A wheel hub in a robot's wrist turns in two taper roller bearings, and the outer bearing's inner ring has to be pushed home and kept there. That is this part's job.

Count outward from the ring's outer face. The ring has a bore of 30 mm and is about 38 mm across at that face. The hub ends 0.5 mm inside it, and a shim ring of 20 x 28 mm fills that step and sets the preload. The hub's bore is 18 mm. In it, 7.5 mm inside the face, a shaft ends that has an M6 thread in its centre. A fixed cap lies only 3 mm outside the face.

Everything on this side of the cap turns together, in oil. The clamping force is about 9 kN. Make 1,500 a year.

Only 3 mm is free under the cap, so I allow 2.5 mm for the flange and keep 0.5 mm of gap. A screw head can't stand on top of that. It has to sink into the hub's bore, and this gives the part its shape: a disc of 36 mm with a spigot 17.9 mm across and 7 mm long.

The spigot centres the plate in the bore. A counterbore 11 mm across and 6 mm deep takes the head of an M6 cap screw, flush with the outside. Below the head 3.5 mm of metal remains. The spigot ends 0.5 mm short of the shaft, so the screw's force goes into the ring and the shim.

Under the head 9 kN presses on 44 mm², about 200 MPa, which 42CrMo4 stands without hardening. The plate is turned from bar, drilled and oiled.

CAD program (build123d, mm):

```python
"""Hub plate. The ring's outer face lies at z = -75 (WHEEL_END), and outward is -z."""

import math
from collections import namedtuple
from build123d import *

def polar(r, angle, about=(0, 0)):
    return about[0] + r * math.cos(math.radians(angle)), about[1] + r * math.sin(math.radians(angle))


def box(u0, v0, u1, v1):
    return [(u0, v0), (u1, v0), (u1, v1), (u0, v1)]


def centred(w, h, at=(0, 0)):
    return box(at[0] - w / 2, at[1] - h / 2, at[0] + w / 2, at[1] + h / 2)


LEAD_IN = 0.5
REAM_ROOM = 0.6  # drilled hole under a reamer
PITCH = {3: 0.5, 4: 0.7, 5: 0.8, 6: 1, 8: 1.25, 10: 1.5, 12: 1.75}
CLEARANCE = {3: 3.4, 4: 4.5, 5: 5.5, 6: 6.6, 8: 9, 10: 11, 12: 13.5}
PORT_PITCH = 1.5  # oil plugs and cable glands
WHEEL_BEARING, WHEEL_BEARINGS_AT = (30, 47, 12), (-63, -60)
Turned = namedtuple("Turned", "start outside inside teeth grooves keys keyway ground head", defaults=((), None, (), (), None, (), ()))


def tip(teeth):
    """The step of a gear blank that carries the teeth."""
    module, count, shift, *_, end = teeth
    return module * (count + 2 + 2 * shift), end


WHEEL_END = WHEEL_BEARINGS_AT[0] - WHEEL_BEARING[2]
CROSS_BORE = 18
HUB_PLATE = Turned(WHEEL_END - 2.5, [(36, WHEEL_END), (CROSS_BORE - 0.1, WHEEL_END + 7)])
HUB_SCREW_SEAT = WHEEL_END + 3.5


def across(axis, level):
    """The sketch plane across an axis: (y, z) across X, (x, z) across Y, (x, y) across Z."""
    return {"X": Plane.YZ.offset(level), "Y": Plane.XZ.offset(-level), "Z": Plane.XY.offset(level)}[axis]


def spot(axis, at, level, way=1):
    """A place whose z points along the axis (way 1) or against it."""
    plane = across(axis, level)
    return Location(Plane(plane.from_local_coords(at), plane.x_dir, getattr(Axis, axis).direction * way))


def outline(points, radius=0):
    """A polygon with round corners: one radius, a list of them, or a third number in a point."""
    radii = radius if isinstance(radius, list) else [p[2] if len(p) > 2 else radius for p in points]
    corners, edges = [], []
    for k, r in enumerate(radii):
        before, here, after = (Vector(*points[(k + i) % len(points)][:2]) for i in (-1, 0, 1))
        a, b = (before - here).normalized(), (after - here).normalized()
        half = math.radians(a.get_angle(b)) / 2
        corners.append((here + a * (r / math.tan(half)), here + (a + b).normalized() * (r / math.sin(half) - r), here + b * (r / math.tan(half))) if r else (here,))
    for corner, following in zip(corners, corners[1:] + corners[:1]):
        if len(corner) > 1:
            edges.append(Edge.make_three_point_arc(*corner))
        edges.append(Edge.make_line(corner[-1], following[0]))
    return Face(Wire(edges))


def winding(points):
    return math.copysign(1, sum(a[0] * b[1] - b[0] * a[1] for a, b in zip(points, points[1:] + points[:1])))


def slab(axis, face, start, end, mode=Mode.ADD):
    extrude(across(axis, start) * face, end - start, dir=getattr(Axis, axis).direction, mode=mode)


def turned(profile, axis="Z", at=(0, 0), mode=Mode.ADD):
    """Revolves (radius, level) points about an axis."""
    place = spot(axis, at, 0)
    revolve(place * (Plane.XZ * outline(profile)), place.z_axis, mode=mode)


def chamfered(profile, size=LEAD_IN):
    """A turned profile with a lead-in on each square outside corner."""
    out = []
    for before, here, after in zip(profile[-1:] + profile, profile, profile[1:] + profile[:1]):
        a, b = Vector(*before) - Vector(*here), Vector(*after) - Vector(*here)
        if here[0] and abs(a.dot(b)) < 1e-6 and b.cross(a).Z * winding(profile) > 0 and min(a.length, b.length) > 2.2 * size:
            out += [tuple(Vector(*here) + v.normalized() * size)[:2] for v in (a, b)]
        else:
            out.append(here)
    return out


def stepped(start, outside, inside=(), head=()):
    """The profile of a shaft or hub from its steps, each (diameter, level at which it ends)."""
    def side(steps):
        levels = [start] + [end for _, end in steps]
        return [(d / 2, z) for (d, end), begin in zip(steps, levels) for z in (begin, end)]
    profile = side(outside) + list(head) + side(inside or [(0, outside[-1][1])])[::-1]
    profile = [p for k, p in enumerate(profile) if p != profile[k - 1]]
    return chamfered(profile)


Cut = namedtuple("Cut", "kind axis at size top floor cored island", defaults=(0, 0))


def pitch_of(cut):
    return PITCH[cut.size] if cut.kind == "tap" else PORT_PITCH


def swept_by(cut):
    """The metal that a machined feature takes away."""
    deep, way = abs(cut.top - cut.floor), math.copysign(1, cut.top - cut.floor)
    if cut.kind in ("face", "pocket"):
        faces = [outline(cut.at)] if cut.kind == "face" else [outline(centred(*cut.size[:2], at), cut.size[2]) for at in cut.at]
        return [Solid.extrude(across(cut.axis, cut.floor) * face, getattr(Axis, cut.axis).direction * way * deep) for face in faces]
    r, inner = cut.size / 2, cut.island / 2
    profile = [(inner, 0), (r, 0), (r, -deep), (inner, -deep)]
    if cut.kind in ("seat", "ream"):
        profile[1:2] = [(r + LEAD_IN, 0), (r, -LEAD_IN)]
    if cut.kind == "ream":
        profile[4:] = [(r - 0.1, -deep), (r - 0.1, -deep - REAM_ROOM), (0, -deep - REAM_ROOM)]
    if cut.kind in ("tap", "port"):
        core, end = r - pitch_of(cut) / 2, -deep - 2 * pitch_of(cut)
        profile[3:] = [(core, -deep), (core, end), (0, end)]
    tool = Solid.revolve(Plane.XZ * outline(profile), 360, Axis.Z)
    return [spot(cut.axis, at, cut.top, way) * tool for at in cut.at]


def machined(cuts):
    add([tool for cut in cuts for tool in swept_by(cut)], mode=Mode.SUBTRACT)


CENTRE = [(0, 0)]


def involute(module, count, shift, backlash):
    """Radius and half the tooth's angle, at six places from the root to the tip."""
    pressure, pitch = math.radians(20), module * count / 2
    base, root, top = pitch * math.cos(pressure), pitch + module * (shift - 1.25), pitch + module * (shift + 1)
    roll = lambda r: math.sqrt(max((r / base) ** 2 - 1, 0))
    half = (module * (math.pi / 2 + 2 * shift * math.tan(pressure)) - backlash) / (2 * pitch) + math.tan(pressure) - pressure
    radii = [base * math.hypot(1, roll(root) + (roll(top) - roll(root)) * k / 4) for k in range(5)]
    return [(r, math.degrees(half - roll(r) + math.atan(roll(r)))) for r in [root] + radii]


def toothed(flank_points, count):
    """The outline of a gear, with a tooth on +x; each flank is one arc on large wheels and two on small ones."""
    edges, (root, root_half) = [], flank_points[0]
    for k in range(count):
        angle = 360 * k / count
        rising, falling = ([polar(r, angle + side * half) for r, half in flank_points] for side in (-1, 1))
        for side in (rising, falling):
            edges += [Edge.make_three_point_arc(*arc) for arc in ([side[1::2]] if count >= 40 else [side[1:4], side[3:]])]
            edges += [Edge.make_line(*side[:2])] if math.dist(*side[:2]) > 1e-6 else []
        edges.append(Edge.make_three_point_arc(rising[-1], polar(flank_points[-1][0], angle), falling[-1]))
        edges.append(Edge.make_three_point_arc(falling[0], polar(root, angle + 180 / count), polar(root, angle + 360 / count - root_half)))
    return Face(Wire(edges))


def gear_outline(module, count, shift, backlash):
    return toothed(involute(module, count, shift, backlash), count)


def profile_of(piece):
    """The turned profile; the ends of teeth stay square."""
    profile = stepped(piece.start, piece.outside, piece.inside, piece.head)
    if piece.teeth:
        r = tip(piece.teeth)[0] / 2
        profile = [(r if abs(x - r + LEAD_IN) < 1e-6 else x, z) for x, z in profile if abs(x - r) > 1e-6]
    return profile


def shaft(piece):
    """A turned piece with its teeth, grooves, keyseats and keyway."""
    end = piece.outside[-1][1]
    with BuildPart() as part:
        turned(profile_of(piece))
        for root, low, high in piece.grooves:
            turned(box(root / 2, low, root, high), mode=Mode.SUBTRACT)
        for key, level in piece.keys:
            floor = key_floor(piece, key, level)
            with BuildSketch(across("X", floor)):
                with Locations((0, level)):
                    SlotOverall(key.length, key.width, rotation=90)
            extrude(amount=key.shaft + 1, mode=Mode.SUBTRACT)
        if piece.keyway:
            half = piece.keyway.width / 2
            slab("Z", outline(box(0, -half, piece.inside[0][0] / 2 + piece.keyway.hub, half)), piece.start, end, Mode.SUBTRACT)
        if piece.teeth:
            gaps = Face(Wire.make_circle(tip(piece.teeth)[0]), [gear_outline(*piece.teeth[:4]).outer_wire()])
            slab("Z", gaps, *piece.teeth[4:], Mode.SUBTRACT)
    return part.part


def key_floor(piece, key, level):
    return next(d for d, end in piece.outside if end > level) / 2 - key.shaft


HUB_PLATE_CUTS = [Cut("spot", "Z", CENTRE, 11, HUB_PLATE.start, HUB_SCREW_SEAT), Cut("drill", "Z", CENTRE, CLEARANCE[6], HUB_SCREW_SEAT, HUB_PLATE.outside[-1][1])]
piece = HUB_PLATE
cuts = HUB_PLATE_CUTS

with BuildPart() as part:
    add(shaft(piece))
    machined(cuts)

result = part.part
```
